Children must not get at the rear terminals and the fuse of a 3 V toy, so these are shut in against the flat rear face, 33 x 14.5 mm and 1.1 mm thick, of an ABS cell compartment. From the middle of that face's lower edge, the terminals are centred 7.8 mm to either side and 8.3 mm up, spread 2.8 mm round that, reach down to 1.5 mm and stand 3.1 mm out; the fuse, a disc 7.4 mm across, is centred 8.5 mm up and stands 3.5 mm out. Seen from the compartment's front, one 1.2 mm lead leaves to the left, 4.6 mm up and 2 mm out, the other to the right, 3 mm up and 3.3 mm out, and both need relief from pulling, while a fixed plate 5.9 mm behind the face limits the depth; 100,000 a year.

The cover has to stay on for good, so it is moulded in ABS like the compartment and cemented with solvent, with no screw or clip for a child to undo.

It is a shallow box, 24.8 x 13.7 mm and 5.2 mm deep, with 1.2 mm walls. That gives 4 mm of room inside, 0.5 mm over the fuse, and leaves 0.7 mm to the plate behind.

Two posts flank the fuse, 4.5 mm to either side of the middle and 11.7 mm up. Each ends in a 1.6 mm peg, 1 mm long, which enters a hole in the compartment's wall, places the cover and adds cemented area.

Each side wall has a slot open to the rim. The leads are laid first and the cover closes over them. Slots as wide as the lead's 1.2 mm would not pinch the leads, and a pull would go straight to the solder joints. Both slots are therefore 0.9 mm wide, which squeezes the lead by 0.3 mm, with the mouth flared to 1.6 mm to let it in. Such a slot would push a loose lead down toward the face and the terminals, and over a support that lies only outside the cover the soft lead would still dip within the wall. So while the cover is pressed on, a strip 0.7 mm wide must stand on the face under each lead, where the slot comes down over it, and reach no further in than the wall. It is 1.2 mm high under the left lead and 2.5 mm under the right, which leaves 1.4 mm for the lead, as it grows taller when squeezed. The strips are then drawn out. Whether the slots hold against a pull is to be tested.

CAD program (CadQuery, mm):

```python
"""Terminal cover. Origin on the holder's rear face, at its underside; y down, z rearward. It shuts in both poles, the fuse and their solder joints."""

import math
import cadquery as cq

DRAFT = 0.6  # degrees, on deep moulded walls
LEAN = math.tan(math.radians(DRAFT))
FINE_LEAD = 0.15
INNER_R = 0.4  # between a moulded wall and its floor
COVER_W, COVER_H, COVER_DEPTH, COVER_WALL, COVER_R = 24.8, 13.7, 5.2, 1.2, 2
PEG_X = 4.5
PEG_Z = 11.7
PEG_D = 1.6
PEG_L = 1
POST_D = 2.2
FUSE_OUT = 2
RED_Z, BLACK_Z, BLACK_OUT = 4.6, 3, 3.3  # where the leads leave, through the cover's slots
WIRE_D = 1.2
PINCH_W, MOUTH_W, MOUTH_H = 0.9, 1.6, 0.6  # the slots squeeze the leads; their mouths flare at the rim


def drafted_post(x, y, d, root, end):
    """A round post or well, d across at root, that narrows toward end."""
    length = abs(end - root)
    post = cq.Solid.makeCone(
        d / 2, d / 2 - length * LEAN, length, cq.Vector(x, y, root), cq.Vector(0, 0, end - root)
    )
    return cq.Workplane(obj=post)


def cover_outline(inset):
    outline = (
        cq.Sketch()
        .rect(COVER_W - 2 * inset, COVER_H - 2 * inset)
        .vertices()
        .fillet(COVER_R - inset)
        .reset()
    )
    return cq.Workplane("XY", origin=(0, -COVER_H / 2, 0)).placeSketch(outline)


room = COVER_DEPTH - COVER_WALL
cover = cover_outline(0).extrude(COVER_DEPTH, taper=DRAFT).faces(">Z").edges().fillet(COVER_WALL)
inside = cover_outline(COVER_WALL).extrude(room, taper=DRAFT).faces(">Z").edges().fillet(INNER_R)
cover = cover.cut(inside)

# Two posts flank the fuse and carry the pegs
for x in (-PEG_X, PEG_X):
    peg = cq.Workplane("XY", origin=(x, -PEG_Z, 0)).circle(PEG_D / 2).extrude(-PEG_L)
    cover = cover.union(drafted_post(x, -PEG_Z, POST_D, room + INNER_R, 0)).union(peg)
cover = cover.faces("<Z").edges().chamfer(FINE_LEAD)

for way, z, out in ((-1, RED_Z, FUSE_OUT), (1, BLACK_Z, BLACK_OUT)):
    end = out + (WIRE_D - PINCH_W) / 2  # middle of the slot's round end, which is level with the top of the lead
    side = cq.Workplane("YZ", origin=(way * COVER_W / 2, -z, 0))
    slot = (
        side.moveTo(-PINCH_W / 2, end)
        .threePointArc((0, end + PINCH_W / 2), (PINCH_W / 2, end))
        .lineTo(PINCH_W / 2 + 2 * end * LEAN, 0)
        .lineTo(-PINCH_W / 2 - 2 * end * LEAN, 0)
        .close()
        .extrude(2 * COVER_WALL, both=True)
    )
    mouth = (
        side.polyline([(-PINCH_W / 2, MOUTH_H), (-MOUTH_W / 2, 0), (MOUTH_W / 2, 0), (PINCH_W / 2, MOUTH_H)])
        .close()
        .extrude(2 * COVER_WALL, both=True)
    )
    cover = cover.cut(slot).cut(mouth)

result = cover
```
